Please design the robot's half of a hand-operated gripper coupling. Datum: tool face, z up, +X toward the release button.

Above: a 31.5 mm recess, 6 mm deep; M6 threads at 45° and every 90°, and a 6 mm pin hole at 270°, on a 50 mm circle.

Below, the gripper's 71 mm plate meets it at z = -13.6. The plate's 61.6 mm boss rises 2 mm further, and a steel keeper another 3. A 12 mm wide tongue leaves at +X, level with the boss's top.

It holds a 14 mm stud with an 18 x 3 mm flange on top, a 20 x 5 mm magnet at x = 19.5 over the keeper, a 10 mm contact insert at x = -22, and, on the same 50 mm circle, dowels of 6 mm at 270° and 8 mm at 90°, which end at z = -16 in plate holes countersunk 1.5 mm deep. At the insert's top a tab toward +Y, 3 mm wide and 2 mm high, reaches 2 mm past its side and clocks it. A cable connector bolts on at x = -33.5 with two M3 at y = ±9, z = -4.3; midway between them its 5.5 mm plug runs 10 mm in, to a socket in the insert's side. A 9 x 5 mm oval blanking plug sits opposite, at z = -6.5.

Stud pull 660 N, twist 54 N m. 5,000 a year.

Twist is the hard load: 54 N m over a 50 mm dowel circle is 1,080 N per dowel. The plate bears on the 6 mm dowel from z = -13.1 to -15.4, on average 10.2 mm below the middle of the 8 mm floor, so the dowel also tilts in its hole. Counting the floor alone, the pressure at the hole's lower edge is 1,080/(6 x 8) + 6 x 1,080 x 10.2/(6 x 8²) = 22.5 + 172 = 195 MPa. 6061-T6 yields at about 276, so it holds, with a margin of 1.4.

The part is round and shallow, so it is turned from bar, with milling for the side features. The pocket under the floor is 5.6 mm deep. The plate's boss takes 2 of that and the M6 button heads 3.3, so they just clear. Its 62 mm bore only leads the boss in; the dowels do the placing.

A 31.4 mm pilot enters the recess with 0.1 mm of play, so that it goes in together with the dowel. The stud's flange drops into the pilot from above, and the pull can't draw it out. The magnet's pocket leaves 3.45 mm of floor. A flat carries the connector, a notch frees the tongue, and a set screw from the rim locks the 6 mm dowel. An oval recess takes a blanking plug.

CAD program (build123d, mm):

```python
"""Changer."""

import math
from build123d import *

LEAD = 0.5  # lead-in chamfer
BOND = 0.05
PITCH = {2: 0.4, 2.5: 0.45, 3: 0.5, 4: 0.7, 5: 0.8, 6: 1, 8: 1.25}
CLEAR = {2.5: 2.9, 3: 3.4, 4: 4.5, 5: 5.5, 6: 6.6}


def polar(r, degrees, z=0):
    return r * math.cos(math.radians(degrees)), r * math.sin(math.radians(degrees)), z


def around(count):
    """Even angles, half a step off the X axis."""
    return [(k + 0.5) * 360 / count for k in range(count)]


ISO_PCD = 50
ISO_RECESS = 31.5
ISO_PIN = 6
CHANGER_D, CHANGER_H, CHANGER_POCKET, CHANGER_FLOOR, CHANGER_FLAT, CHANGER_PILOT = 71, 13.6, 62, 8, 33.5, 3
CHANGER_PLAY = 0.1  # of the pilot in the ISO 9409-1 recess (H7/d8), so that pilot and dowel go in together
PLATE_BOSS, CONTACT_X, CONTACT_D = 2, -22, 10
CONTACT_TAB = (2, 3, 2)
BLOCK_TAB = 90
BLOCK_NOSE = (5.5, 10)  # the cable block's keyed plug, which enters a socket in the contact block's side
BLANKING, BLANKING_Z = (9, 5, 2.5), -6.5  # oval plug opposite the cable block
PLATE_TOP, PLATE_PLAY = PLATE_BOSS - CHANGER_H, 0.4  # the two dowels place the plate; its boss only leads it in
LOCATOR = 8
STUD_D = 14
STUD_FLANGE = (18, 3)
TONGUE_W = 12
KEEPER_T = 3
MAGNET, MAGNET_X, MAGNET_AT = (20, 5), 19.5, PLATE_TOP + KEEPER_T + 0.15  # pulls on the keeper with 60 N: it holds the empty gripper while the button is pushed, but not a loaded one
BLOCK_SCREW_Y = 9
BLOCK_SCREW_Z = -4.3


def half_section(points):
    """The outline to revolve: (radius, height), or (radius, height, corner radius)."""
    with BuildSketch(Plane.XZ) as sketch:
        Polygon(*[p[:2] for p in points], align=None)
        for p in points:
            if len(p) > 2:
                fillet(sketch.vertices().sort_by_distance((p[0], p[1], 0))[0], p[2])
    return sketch.sketch


def turned(points):
    with BuildPart() as piece:
        revolve(half_section(points), Axis.Z)
    return piece.part


def ring_profile(bore, d, start, end):
    return [(bore / 2, start), (d / 2, start), (d / 2, end), (bore / 2, end)]


def ring(bore, d, start, end):
    return turned(ring_profile(bore, d, start, end))


def drilled(d, depth):
    """A drilled hole, down from the origin."""
    return turned([(0, 1), (d / 2, 1), (d / 2, -depth), (0, -depth - 0.3 * d)])


def drill_depth(d, depth):
    return depth + 3 * PITCH[d]


def tapped(d, depth):
    """A blind thread, down from the origin."""
    core, deep = d - PITCH[d], drill_depth(d, depth)
    return turned([(0, 1), (d / 2, 1), (d / 2, -depth), (core / 2, -depth), (core / 2, -deep), (0, -deep - 0.3 * core)])


def spoke(r, angle, z=0):
    """At a radius, with X pointing outward."""
    return Rot(0, 0, angle) * Pos(r, 0, z)


def radial(r, angle, z):
    """At a radius, with Z pointing outward."""
    return spoke(r, angle, z) * Rot(0, 90, 0)


def changer_profile():
    r, pocket, pilot = CHANGER_D / 2, CHANGER_POCKET / 2, (ISO_RECESS - CHANGER_PLAY) / 2
    stud, flange, seat = STUD_D / 2, STUD_FLANGE[0] / 2 + 0.2, CHANGER_PILOT - STUD_FLANGE[1]
    return [(stud, -CHANGER_FLOOR), (pocket, -CHANGER_FLOOR), (pocket, LEAD - CHANGER_H), (pocket + LEAD, -CHANGER_H), (r - LEAD, -CHANGER_H), (r, LEAD - CHANGER_H), (r, -3), (r - 3, 0),
            (pilot, 0), (pilot, CHANGER_PILOT - LEAD), (pilot - LEAD, CHANGER_PILOT), (flange, CHANGER_PILOT), (flange, seat), (stud + 0.7, seat), (stud, seat - 0.7)]


def block_frame(y):
    return Pos(-CHANGER_FLAT, y, BLOCK_SCREW_Z) * Rot(0, -90, 0)


def contact_tab(angle, play=0):
    reach, wide, _ = CONTACT_TAB
    with BuildSketch() as tab:
        with Locations(spoke(CONTACT_D / 2 + reach - wide, angle)):
            SlotCenterToCenter(wide, wide - play)
    return tab.sketch


BLANKING_FRAME, DOWEL_LOCK = radial(CHANGER_FLAT, 0, BLANKING_Z), radial(CHANGER_D / 2, 270, BLOCK_SCREW_Z)
DOWEL_WALL = (CHANGER_D - ISO_PCD - ISO_PIN) / 2

with BuildPart() as changer:
    revolve(half_section(changer_profile()), Axis.Z)
    with Locations((-CHANGER_FLAT - 5, 0, 0)):
        Box(10, CHANGER_D, 3 * CHANGER_H, mode=Mode.SUBTRACT)
    for d, points in ((CLEAR[6], [polar(ISO_PCD / 2, a) for a in around(4)]), (ISO_PIN, [polar(ISO_PCD / 2, 270)]), (LOCATOR, [polar(ISO_PCD / 2, 90)]), (CONTACT_D, [(CONTACT_X, 0)])):
        with Locations(*points):
            Hole(d / 2)
    with Locations((MAGNET_X, 0)):
        add(ring(0, MAGNET[0] + 2 * BOND, -CHANGER_H, MAGNET_AT + MAGNET[1]), mode=Mode.SUBTRACT)
    with Locations((CHANGER_D / 2, 0, PLATE_TOP + PLATE_PLAY)):  # notch for the latch's tongue
        Box(14, TONGUE_W + 2, 5, align=(Align.CENTER, Align.CENTER, Align.MAX), mode=Mode.SUBTRACT)
    with Locations(block_frame(-BLOCK_SCREW_Y), block_frame(BLOCK_SCREW_Y)):
        add(tapped(3, 7), mode=Mode.SUBTRACT)
    with Locations(block_frame(0)):
        add(drilled(BLOCK_NOSE[0], 8), mode=Mode.SUBTRACT)
    extrude(Pos(CONTACT_X, 0) * contact_tab(BLOCK_TAB), -CONTACT_TAB[2], mode=Mode.SUBTRACT)
    with BuildSketch(BLANKING_FRAME):
        SlotOverall(*BLANKING[:2], rotation=90)
    extrude(amount=BLANKING[2], mode=Mode.SUBTRACT)
    with Locations(DOWEL_LOCK):
        Hole(2, DOWEL_WALL + 1)

result = changer.part
```
